Design the flange that joins a scrap grab's lifting eye to its head. It must come off for access to the core.

- Head: a flat plate 48 mm thick with a 340 mm bore. It has eight M20 threads, 34 mm deep, on a 195 mm radius at 45° steps, and a 20 mm dowel on the same radius at 240°.
- Eye: a 172 x 180 mm block standing on the flange, with a tenon of 150 x 180 mm that reaches 52 mm down from the flange's top.
- Loads: 154 kN hanging, together with 84 kN m of bending from side pulls.
- The joint must not open under these loads, and its screws must not take shear.
- Outdoors. 12 a year.

Bending governs, so the seat is wide: 464 mm outside, round the head's 340 mm bore. With eight M20 screws at 180 kN each, less the hanging load, it opens only at 1,286 kN x 0.089 m = 115 kN m.

The flange is 37 mm thick at the screws. Under the eye a pilot adds 23 mm, so there are 60 mm where the bending enters. The dowel has 0.05 mm of play a side in the flange, the pilot 0.2 mm in the bore and the screws 1 mm in their 22 mm holes, so no screw takes shear.

A 152 x 182 mm window takes the tenon, which ends 8 mm short of the underside and leaves room to weld from below as well. The blank is flame-cut S355. Seat and pilot are milled after the eye is welded in, because that weld pulls the flange out of flat.

The part in CadQuery (millimetres):

```python
"""Eye flange. Its seat, z = 0, and its pilot are milled once the eye is welded in."""

import math
import cadquery as cq


def sin(degrees):
    return math.sin(math.radians(degrees))


def cos(degrees):
    return math.cos(math.radians(degrees))


def polar(radius, degrees):
    return (radius * cos(degrees), radius * sin(degrees))


TAB_PLAY = 1
LEAD_IN = 1
CLEARANCE = {10: 11, 12: 13.5, 16: 17.5, 20: 22, 30: 33}
HEAD_OPENING_D = 340
FLANGE_T, FLANGE_D, FLANGE_CHAMFER = 37, 464, 4
FLANGE_PILOT, FLANGE_PILOT_PLAY = 23, 0.4  # it thickens the flange under the eye, and takes side loads off the screws
FLANGE_SCREW = 20
FLANGE_SCREWS = 8
FLANGE_SCREW_R = 195
DOWEL_D = 20
DOWEL_ANGLE = 240
DOWEL_PLAY = 0.1
EYE_T = 180
EYE_TENON = 150

FLANGE_PILOT_D, FLANGE_WINDOW = HEAD_OPENING_D - FLANGE_PILOT_PLAY, (EYE_TENON + 2 * TAB_PLAY, EYE_T + 2 * TAB_PLAY)

pilot = cq.Workplane("XY").circle(FLANGE_PILOT_D / 2).extrude(-FLANGE_PILOT).faces("<Z").edges().chamfer(LEAD_IN)

result = (
    cq.Workplane("XY")
    .circle(FLANGE_D / 2)
    .extrude(FLANGE_T)
    .faces(">Z")
    .edges()
    .chamfer(FLANGE_CHAMFER)
    .union(pilot)
    .faces(">Z")
    .workplane(origin=(0, 0, FLANGE_T))
    .rect(*FLANGE_WINDOW)
    .cutThruAll()
    .polarArray(FLANGE_SCREW_R, 0, 360, FLANGE_SCREWS)
    .hole(CLEARANCE[FLANGE_SCREW])
    .pushPoints([polar(FLANGE_SCREW_R, DOWEL_ANGLE)])
    .hole(DOWEL_D + DOWEL_PLAY)
)
```
